Something has to sit between a robot track's foot and the concrete. Take the foot's levelling screw as datum: an M20 whose end bears straight down on this part. Two M16 hold-down studs stand 46 mm from it, one each way along the track, and start in this part.

The foot's underside is 55 mm above the slab. Foot and stiffeners cover 85 mm each way along the track. The screw presses with up to 31 kN, and when the robot leans the other way the studs pull up with 13 kN together. Some of an 11 kN sideways push arrives too. The bed is lowered on afterwards, so this part can be fixed to the slab while there is free access. Indoors, some oil and dust. 1,200 a year.

The slab wants the screw's point load spread out. A plate 180 × 230 mm brings 31 kN down to 0.75 MPa on the concrete.

It is 20 mm S235, which gives the M16 studs 1.25 diameters of thread. In uplift each stud pulls 6.5 kN, 42 mm inside the nearest anchor line; that bends the plate to about 25 MPa along the track. Across it, the studs' 13 kN hangs between anchor lines 60 and 66 mm away, which makes 31 MPa, still far below the 225 MPa at which S235 of this thickness yields.

Four 17.5 mm holes on 126 × 176 mm take M16 resin anchors, set before the bed comes down. They stand 88 mm from the middle along the track, well outside the studs, and keep 18 mm of steel to the edge. The anchors must end below the foot's 55 mm.

The outline is laser-cut with 20 mm corners, the holes are drilled, and the studs' holes tapped. Blackening is enough indoors.

CAD program (CadQuery, mm):

```python
"""Floor plate. The origin is the middle of its underside, x points away from the track's middle and y along the track; the levelling screw stands at x = 3, y = 0. FOOT_BOLT_X and FLOOR_X count from the track's middle."""

import cadquery as cq

SIDES = (1, -1)  # each way along the track
FOOT_BOLT_X = 493
STUD_Y = 46
FLOOR_W, FLOOR_L, FLOOR_T, FLOOR_R, FLOOR_X = 180, 230, 20, 20, 490  # floor plate and its centre
ANCHOR_PITCH = (126, 176)
CLEAR = {4: 4.5, 5: 5.5, 6: 6.6, 8: 9, 10: 11, 12: 13.5, 16: 17.5, 20: 22, 24: 26}

FLOOR_STUDS = [(FOOT_BOLT_X - FLOOR_X, side * STUD_Y) for side in SIDES]

plate = (
    cq.Workplane("XY")
    .rect(FLOOR_W, FLOOR_L)
    .extrude(FLOOR_T)
    .edges("|Z")
    .fillet(FLOOR_R)
)
anchor_holes = cq.Workplane("XY").rarray(*ANCHOR_PITCH, 2, 2).circle(CLEAR[16] / 2).extrude(FLOOR_T)
stud_holes = cq.Workplane("XY").pushPoints(FLOOR_STUDS).circle(16 / 2).extrude(FLOOR_T)  # M16

result = plate.cut(anchor_holes).cut(stud_holes)
```
